- Seats an upright air cylinder on the beam of a lapping machine. The cylinder lifts the upper plate, and its rod must stand over the machine's axis.
- Datum: cylinder axis and the beam's top face; x to the right, y to the rear.
- Cylinder: 108 mm square. Its lower face has four M10 threads on an 89 mm square, and a collar of 54.9 mm, 30 mm long.
- Beam: a box 118 mm high inside, open at the rear, with a 60 mm hole for the collar and M12 threads at x ±78, y ±50, reached from above.
- A slurry pipe of 15.9 mm slides up and down at (-30.1, 66.3).
- Switch leads enter the beam by a 10 mm hole at (62, 30).
- Room: x from -130 to 130 mm, y from -100 to 100 mm.
- Load: 4,420 N at 6 bar, pressing down on the beam.
- Indoor air, some splashes. 60 a year.

The cylinder's threads face down into a box only 118 mm high, where screws would be awkward to drive from inside. So an adapter goes on at the bench, and is then bolted to the beam from above.

Its four M10 screws enter from below and are countersunk, because that face lies flat on the beam. The M12 holes stand 78 mm out to the sides, where the bolts' heads clear the 108 mm cylinder by 15 mm. They are 13.5 mm wide, so the cylinder can be shifted over the machine's axis before they are tightened. A 55 mm bore centres the collar.

The pull only squeezes the plate: 4,420 N on some 9,300 mm² under the cylinder is 0.5 MPa. The 16 mm thickness sinks the screws' heads, and leaves 14 mm of a 30 mm screw in the cylinder.

A notch 20 mm wide in the rear edge gives the sliding pipe 2 mm of room, and a 10 mm hole passes the leads. The outline is 200 × 140 mm. It is milled from S235 and painted.

The part in FreeCAD (millimetres):

```python
"""Cylinder flange."""

import FreeCAD as App
import Part
from FreeCAD import Vector

FEED_WAY_D = 20
CYLINDER_FLANGE, CYLINDER_BOLTS, CYLINDER_COLLAR = (200, 140, 16), (156, 100), 55
TIE_RODS = 89
REED_WAY = (62, 30)
REED_WAY_D = 10
FEED_X = -26
FEED_TURN = 3.5
STANDPIPE_Y = 68
CLEAR = {3: 3.4, 4: 4.5, 5: 5.5, 6: 6.6, 8: 9, 10: 11, 12: 13.5}
COUNTERSINK = {d: 2.24 * d for d in CLEAR}  # ISO 10642


def corners(w, d):
    return [(sx * w / 2, sy * d / 2) for sx in (-1, 1) for sy in (-1, 1)]


def drill(shape, places, d, depth):
    for x, y in places:
        shape = shape.cut(Part.makeCylinder(d / 2, depth, Vector(x, y, 0)))
    return shape


def countersink(shape, places, screw, depth):
    shape = drill(shape, places, CLEAR[screw], depth)
    r = COUNTERSINK[screw] / 2
    for x, y in places:
        shape = shape.cut(Part.makeCone(r, 0, r, Vector(x, y, 0)))
    return shape


STANDPIPE_AT = App.Rotation(Vector(0, 0, 1), FEED_TURN).multVec(Vector(FEED_X, STANDPIPE_Y, 0))

width, depth, thick = CYLINDER_FLANGE
part = Part.makeBox(width, depth, thick, Vector(-width / 2, -depth / 2, 0))
part = part.makeFillet(5, [e for e in part.Edges if e.BoundBox.ZLength > thick / 2])
part = drill(part, [(0, 0)], CYLINDER_COLLAR, thick)  # takes the cylinder's centring collar, ISO 15552
part = drill(part, corners(*CYLINDER_BOLTS), CLEAR[12], thick)
part = countersink(part, corners(TIE_RODS, TIE_RODS), 10, thick)
part = drill(part, [REED_WAY], REED_WAY_D, thick)  # for the reed switches' leads

# notch for the standpipe
r = FEED_WAY_D / 2
left, right = STANDPIPE_AT + Vector(-r, 0, 0), STANDPIPE_AT + Vector(r, 0, 0)
out = Vector(0, FEED_WAY_D, 0)  # past the flange's edge
notch = Part.Wire([
    Part.Arc(left, STANDPIPE_AT + Vector(0, -r, 0), right).toShape(),
    Part.LineSegment(right, right + out).toShape(),
    Part.LineSegment(right + out, left + out).toShape(),
    Part.LineSegment(left + out, left).toShape(),
])
part = part.cut(Part.Face(notch).extrude(Vector(0, 0, thick)))

result = part.removeSplitter()
Part.show(result)
```
